A robot vacuum's right wheel hangs on a hollow swing arm full of greased gears, and this part closes the arm's outboard side and forms its outer pivot. Measure from the arm's open rim and the pivot axis. The rim follows circles of 14.7 mm radius at the pivot and 17.6 mm at the wheel axis, 50.25 mm away. Screws of 2.2 mm stand 9.2 mm beyond the pivot, and at 22 and 58 mm toward the wheel, 18 mm above the line. Two 2 mm gear pins at 15 and 31 mm project 1.5 mm and must not creep out. The output gear has a 4 mm bore and needs its outer end held against 56 N. Gears end 0.1 to 0.2 mm inside the rim. The second and the output gear have gate marks up to 0.5 mm high on that face, within 2 to 5 mm and 10.5 to 14.5 mm of their axes. A wall 3.8 mm outboard has a 7.3 mm pivot hole. Make 200,000 a year.

The cover is a bearing plate as much as a lid: it holds three gear axes in line under load. Glass-filled nylon keeps its shape there and moulds in one shot with the pivot.

The plate is 1.8 mm thick and follows the arm's rim, with ears for the three screws. A stub 3.8 mm across and 4 mm long enters the output gear's bore. With 56 N acting about 2.1 mm from its root, it sees 56 x 2.1 / 5.4 = 22 MPa.

The gear pins end in blind seats 2.1 mm wide and 1.6 mm deep, so they can't wander out. Small bosses outside keep material over them. Ring grooves 0.5 mm deep give the gate marks on the second and the output gear room to pass, since the gears run so close to the cover.

The pivot is 7 mm across, on an 11 mm shoulder that keeps the arm from shifting sideways against the wall. It is cored to 3.8 mm, so its wall stays near 1.6 mm and doesn't sink. With that core right from the rim, the shoulder would be 3.6 mm thick, twice the plate, and could sink on the face that meets the wall. So the core is 7.4 mm across for its first 1.8 mm from the rim, which leaves the shoulder 1.8 mm thick, like the plate.

The part in CadQuery (millimetres):

```python
"""Arm cover right.

The pivot's axis is z, which runs outboard; the arm's rim lies at z = 13.4. x runs toward the wheel, and up is -y."""

import math
import cadquery as cq

DRAFT = 0.5
GATE_ROOM = 0.5  # for what is left of a gate on a face that turns
SMALL_CLEAR = 2.4
SMALL_BOSS = 4.8
AXLE_X = -5
TYRE_D = 70
PIVOT_X = 45
PIVOT_Z = 40
ARM_L = math.hypot(PIVOT_X - AXLE_X, PIVOT_Z - TYRE_D / 2)
ARM_ROOM, ARM_COVER, ARM_R = (2, 13.4), 15.2, (14.7, 17.6)  # levels along the pivot; radii at the pivot and at the wheel
WHEEL_STAGES = [(0.5, 12, 48), (0.5, 12, 52), (0.8, 12, 36)]  # module, pinion, wheel
GEAR_X = [sum(m * (a + b) / 2 for m, a, b in WHEEL_STAGES[:n]) for n in (1, 2)]
ARM_SCREWS = [(-9.2, 0), (22, 18), (58, 18)]


def level(z):
    return cq.Workplane("XY", origin=(0, 0, z))


def arm_plan(plane):
    """The outline that is stretched round the circles at the pivot and at the wheel."""
    near, far = ARM_R
    cos = (near - far) / ARM_L
    sin = math.sqrt(1 - cos**2)
    return (
        plane.moveTo(near * cos, -near * sin)
        .lineTo(ARM_L + far * cos, -far * sin)
        .threePointArc((ARM_L + far, 0), (ARM_L + far * cos, far * sin))
        .lineTo(near * cos, near * sin)
        .threePointArc((-near, 0), (near * cos, -near * sin))
        .close()
    )


def make_arm_cover_left():
    rim = ARM_ROOM[1]
    gears = [(x, 0) for x in GEAR_X]
    plate = ARM_COVER - rim

    cover = arm_plan(level(rim)).extrude(plate)
    cover = cover.union(level(rim).pushPoints(ARM_SCREWS).circle((SMALL_BOSS + 0.4) / 2).extrude(plate))
    cover = cover.union(level(ARM_COVER).circle(11 / 2).extrude(17 - ARM_COVER))
    cover = cover.union(level(17).circle(7 / 2).extrude(2.6))  # outboard trunnion
    cover = cover.cut(level(rim).circle(3.8 / 2).extrude(18 - rim, taper=DRAFT))
    cover = cover.cut(level(rim).circle(7.4 / 2).extrude(plate, taper=DRAFT))  # leaves the shoulder as thick as the plate, so that it doesn't sink

    # what is left of the gears' gates runs in these
    for x, outer, inner in [(ARM_L, 29, 21), (GEAR_X[1], 10, 4)]:
        cover = cover.cut(level(rim).center(x, 0).circle(outer / 2).circle(inner / 2).extrude(GATE_ROOM))

    cover = cover.union(level(rim).center(ARM_L, 0).circle(3.8 / 2).extrude(-4, taper=DRAFT))  # carries the output gear's outer end
    cover = cover.union(level(ARM_COVER).pushPoints(gears).circle(4.6 / 2).extrude(0.9))  # blind seats keep the gear pins in
    cover = cover.cut(level(rim).pushPoints(gears).circle(2.1 / 2).extrude(plate - 0.2))
    cover = cover.cut(level(rim).pushPoints(ARM_SCREWS).circle(SMALL_CLEAR / 2).extrude(plate))
    return cover


def make_arm_cover_right():
    return make_arm_cover_left().mirror("XZ")


result = make_arm_cover_right()
```
